- Robot-side half of a mecanum wheel, 60 mm across and 25 wide; it takes the drive.
- Datum: wheel's middle on the axle, z toward the robot.
- Outer hub: face at z 0.5, three 4.4 mm boss tips up to z 1.2 on radius 12, cored for 2.2 mm screws.
- Nine pins, 2 x 30 mm, already standing in the outer hub: 45° to the axle, middles on radius 24, 40° apart, one in line with a boss. Seen from the robot, the near end lies counter-clockwise of the middle. Rollers need 25.6 mm between seats; their ends have 4.5 mm radius.
- Brass coupler: hexagon 8 mm across flats from z 4.1 to 13.7, sleeve 4.6 mm across down to z 0.7.
- A fixed tube, 30.3 mm outside and 27.3 inside, reaches in to z 5.3. The wheel runs clear of it but lands on it when overloaded.
- 0.44 N m; 165 N side load. 4,000 a year.

This half must drop over nine standing pins at once, so its pockets are 2.06 mm wide and flare toward the mouth. They are blind and open along the axle, which lets a two-plate mould form them in ABS.

The coupler enters a hexagon socket 7 mm deep with a lead-in. At its floor the socket is 0.15 mm wider than the brass. Twelve small crush ribs, two on each flat, stand in to 7.92 mm and take up that play, so the wheel doesn't rattle when it reverses. The socket's floor at z 4.1 rests on the coupler's shoulder.

The barrel's inside radius is 15.5 mm at the web, which gives about 0.4 mm round the fixed tube: enough to run free, and close enough to land on it under overload. The socket's boss, 12.4 mm across, stays inside the tube. Three shallow cups fit the outer hub's boss tips and centre the halves before the screws go in.

The part in CadQuery (millimetres):

```python
"""Inner hub right hand."""

from math import cos, hypot, radians, sin, tan
import cadquery as cq

WALL = 2
DRAFT = 1
WHEEL_R = 30
WHEEL_W = 25
ROLLERS = 9
ROLLER_ANGLE = 45
ROLLER_ORBIT = 24
FLANGE_R, FLANGE_T, FLANGE_CHAMFER = 28.2, 2, (1.5, 1.2)
NOTCH_R, NOTCH_FROM, NOTCH_TO, NOTCH_CORNER, NOTCH_RAKE = 21.6, 1.2, 7.8, 1.8, 2.2
LUG_TIP, LUG_LAND, LUG_TAIL = 2.3, 1.6, 17.5  # from the pin's axis to the lug's tip; the flat there; where the lug's back runs into the flange
CONE_R = 19
BARREL_R, BARREL_WALL = 17, 1.5
JOINT_Z = -0.5  # where the two hubs meet, counted away from the robot; in this part that is z = 0.5
HUB_SCREW_R, HUB_SCREW_ANGLES, HUB_PILOT = 12, (0, 120, 240), 0.7
PIN_D, PIN_L, PIN_CHAMFER, PIN_FLOAT = 2, 30, 0.2, 0.15  # ISO 8734; it floats so far toward each end
INNER_POCKET = 2.06
POCKET_FLARE = 0.25
CORE_L = 25
ROLLER_PLAY = 0.6
FACE_Z = WHEEL_W / 2
PIN_SEAT = (CORE_L + ROLLER_PLAY) / 2
COUPLER_AF = 8
COUPLER_SLEEVE_D = 4.6
HEX_BOSS_L = 7
HEX_FLOOR = 3.6
CRUSH_AF, CRUSH_D, CRUSH_PITCH, CRUSH_L = 7.92, 1, 2.6, 4  # two ribs on each flat of the hub's hexagon take up its play
SMALL_CLEAR = 2.5
SMALL_BOSS_D = 4.4


def slope(degrees):
    return tan(radians(degrees))


def polar(radius, degrees):
    return radius * cos(radians(degrees)), radius * sin(radians(degrees))


HUB_SCREWS = [polar(HUB_SCREW_R, a) for a in HUB_SCREW_ANGLES]


def section(*corners):
    """Half a section through a round piece, from corners (r, z)."""
    return cq.Workplane("XZ").polyline(corners).close()


def around(piece, count, start_angle=0):
    """Copies of a piece, spread evenly about the z axis."""
    shape = piece.val()
    return cq.Workplane("XY").polarArray(0, start_angle, 360, count).eachpoint(lambda place: shape.moved(place))


def flange():
    """The notched rim of a right-hand hub, with a lug under it for each roller's pin. It faces +z."""
    under = FACE_Z - FLANGE_T
    seat_z, seat_y = polar(PIN_SEAT, ROLLER_ANGLE)
    on_seat = lambda z: (seat_y + (seat_z - z) / slope(ROLLER_ANGLE), z)
    tip_y, tip_z = on_seat(seat_z - LUG_TIP * sin(radians(ROLLER_ANGLE)))
    lug = (
        cq.Workplane("YZ", origin=(BARREL_R, 0, 0))
        .polyline([on_seat(under), (tip_y, tip_z), (tip_y + LUG_LAND, tip_z), (LUG_TAIL, under)])
        .close()
        .extrude(WHEEL_R - BARREL_R)
    )

    # room for the roller's end, deeper toward the roller
    outline = (
        cq.Sketch()
        .push([((BARREL_R + WHEEL_R) / 2, (NOTCH_FROM + NOTCH_TO) / 2)])
        .rect(WHEEL_R - BARREL_R, NOTCH_TO - NOTCH_FROM)
        .reset()
        .circle(NOTCH_R, mode="s")
        .vertices("not >X")
        .fillet(NOTCH_CORNER)
        .reset()
    )
    face = outline.faces().val().moved(cq.Location(cq.Vector(0, 0, FACE_Z)))
    rake = cq.Vector(-NOTCH_RAKE, 0, -FLANGE_T).normalized() * (hypot(NOTCH_RAKE, FLANGE_T) + 1.8)
    notch = cq.Workplane(obj=cq.Solid.extrudeLinear(face, rake))

    envelope = section(
        (CONE_R, FACE_Z),
        (FLANGE_R - FLANGE_CHAMFER[0], FACE_Z),
        (FLANGE_R, FACE_Z - FLANGE_CHAMFER[1]),
        (FLANGE_R - 0.1, tip_z - 0.5),
        (NOTCH_R + 2, tip_z - 0.5),
        (NOTCH_R + 1, under),
        (CONE_R, under),
    ).revolve(360, (0, 0, 0), (0, 1, 0))
    return (
        cq.Workplane("XY", origin=(0, 0, under))
        .circle(WHEEL_R + 5)
        .extrude(FLANGE_T)
        .union(around(lug, ROLLERS))
        .intersect(envelope)
        .cut(around(notch, ROLLERS))
    )


def pin_pockets(width):
    """A blind pocket in each lug, open toward the other hub, so that the mould forms it. Once the hubs are screwed together,
    each pin lies corner to corner between the end walls of two pockets and has no way out"""
    half, reach = width / 2, LUG_TIP + 2
    wall_z, wall_y = polar(PIN_L / 2, ROLLER_ANGLE)
    wall_y += (PIN_D / 2 - PIN_CHAMFER + PIN_FLOAT) * cos(radians(ROLLER_ANGLE))
    along_z, along_y = polar(1, ROLLER_ANGLE)
    start = PIN_SEAT - 1
    across_pin = cq.Plane(
        origin=(ROLLER_ORBIT, start * along_y, start * along_z), xDir=(1, 0, 0), normal=(0, along_y, along_z)
    )
    end_wall = cq.Plane(
        origin=(ROLLER_ORBIT, wall_y, wall_z - PIN_D / 4), xDir=(1, 0, 0), normal=(0, 1, slope(DRAFT))
    )
    pocket = (
        cq.Workplane(across_pin)
        .moveTo(-half, 0)
        .threePointArc((0, -half), (half, 0))
        .lineTo(half + 0.02, PIN_D / 2)
        .lineTo(half + POCKET_FLARE, LUG_TIP)
        .lineTo(half + POCKET_FLARE + 0.04, reach)
        .lineTo(-half - POCKET_FLARE - 0.04, reach)
        .lineTo(-half - POCKET_FLARE, LUG_TIP)
        .lineTo(-half - 0.02, PIN_D / 2)
        .close()
        .extrude(PIN_L / 2 + PIN_FLOAT - start)
        .cut(cq.Workplane(end_wall).rect(20, 20).extrude(20))
    )
    return around(pocket, ROLLERS)


def make_inner_hub_right_hand():
    """Built with its face up."""
    joint, web, seat, under = -JOINT_Z, WALL - JOINT_Z, HEX_FLOOR - JOINT_Z, FACE_Z - FLANGE_T
    hole, inside, boss = COUPLER_SLEEVE_D / 2 + 0.1, BARREL_R - BARREL_WALL, COUPLER_AF / 2 + 2.2
    crush_rib = section(
        (0, -0.5), (CRUSH_D / 2, -0.5), (CRUSH_D / 2, CRUSH_L), (CRUSH_D / 5, CRUSH_L + 2), (0, CRUSH_L + 2)
    ).revolve(360, (0, 0, 0), (0, 1, 0))

    hub = section(
        (hole, joint),
        (BARREL_R, joint),
        (BARREL_R + 0.2, under),
        (CONE_R, under),
        (CONE_R, FACE_Z),
        (inside + 1, FACE_Z),
        (inside + 0.2, FACE_Z - 0.8),
        (inside, web),
        (boss, web),
        (boss - 0.15, seat + HEX_BOSS_L),
        (hole + 0.1, seat + HEX_BOSS_L),
        (hole + 0.1, seat),
    ).revolve(360, (0, 0, 0), (0, 1, 0))
    hub = hub.union(flange()).cut(pin_pockets(INNER_POCKET))

    # socket for the coupler, with a lead-in
    socket = (
        cq.Workplane("XY", origin=(0, 0, seat))
        .polygon(6, (COUPLER_AF + 0.15) / cos(radians(30)))
        .workplane(offset=HEX_BOSS_L - 0.5)
        .polygon(6, (COUPLER_AF + 0.3) / cos(radians(30)))
        .workplane(offset=0.5)
        .polygon(6, (COUPLER_AF + 0.9) / cos(radians(30)))
        .loft(ruled=True)
    )
    hub = hub.cut(socket)
    for y in (-CRUSH_PITCH / 2, CRUSH_PITCH / 2):
        rib = crush_rib.translate(((CRUSH_AF + CRUSH_D) / 2, y, seat))
        hub = hub.union(around(rib, 6, start_angle=30))

    pilot_r = (SMALL_BOSS_D + 0.1) / 2
    pilot = cq.Solid.makeCone(pilot_r + HUB_PILOT * slope(20), pilot_r, HUB_PILOT, cq.Vector(0, 0, joint))
    screws = cq.Workplane("XY").pushPoints(HUB_SCREWS)
    hub = hub.cut(screws.eachpoint(lambda place: pilot.moved(place)))
    return hub.cut(screws.circle(SMALL_CLEAR / 2).extrude(FACE_Z))


result = make_inner_hub_right_hand()
```
